A removable cross beam joins the two side frames of a drone's landing cage. Design what holds the beam's end to the frame.

The frame's leg is a vertical S355 tube, 40 mm in diameter; its axis is the datum. The beam is an aluminium tube, 32 mm outside with a 2.5 mm wall. It comes in square to the leg and ends 32 mm from the datum. An upright 6.6 mm hole through the beam, 62 mm from the datum, is there for an M6 bolt.

At proof load the beam pulls with about 3.5 kN, and with more if the skids below bend. It has to slide in by hand after the frame is finished and coated, and come out again for repair. Rain and mud get everywhere. 160 a year.

A socket holds the beam in line and leaves the bolt only the pull. So this is a short S355 tube, of the leg's own steel, welded to it.

It is 38 mm outside with a 2.8 mm wall, which gives a bore of 32.4 mm. The beam slides in with 0.4 mm of play; the bore is masked when the frame is powder coated. That leaves bare steel, which rain would rust fast to the beam. So the whole bore is coated with waterproof grease before the beam goes in, and again whenever it has been out.

The end at the leg is coped to 40 mm. The mouth lies 80 mm from the leg's axis, so it grips 48 mm of beam, one and a half diameters, and 12 mm stays free between beam and leg.

The 6.6 mm cross hole is drilled after welding, so that distortion doesn't shift it. It lies 18 mm from the mouth. Under 3.5 kN the bolt bears on two walls with 3,500/(2 x 6 x 2.8) = 104 MPa, which leaves a reserve for skids that bend.

CAD program (CadQuery, mm):

```python
"""Beam stub."""

import cadquery as cq

CLEAR = {3: 3.4, 4: 4.5, 5: 5.5, 6: 6.6, 8: 9}  # ISO 273, medium
LEG_D = 40
STUB_D = 38
STUB_WALL = 2.8
STUB_L = 80
STUB_BOLT = 62


def tube(d, wall, start, end):
    """A length of tube along x."""
    return (
        cq.Workplane("YZ")
        .workplane(offset=start)
        .circle(d / 2)
        .circle(d / 2 - wall)
        .extrude(end - start)
    )


def make_beam_stub():
    """Its bore is masked from the powder coat: coat it all with waterproof grease each time before the beam goes in."""
    leg = cq.Workplane("XY").circle(LEG_D / 2).extrude(STUB_D, both=True)
    bolt = (
        cq.Workplane("XY")
        .center(STUB_BOLT, 0)
        .circle(CLEAR[6] / 2)
        .extrude(STUB_D, both=True)
    )
    return tube(STUB_D, STUB_WALL, 0, STUB_L).cut(leg).cut(bolt)


result = make_beam_stub()
```
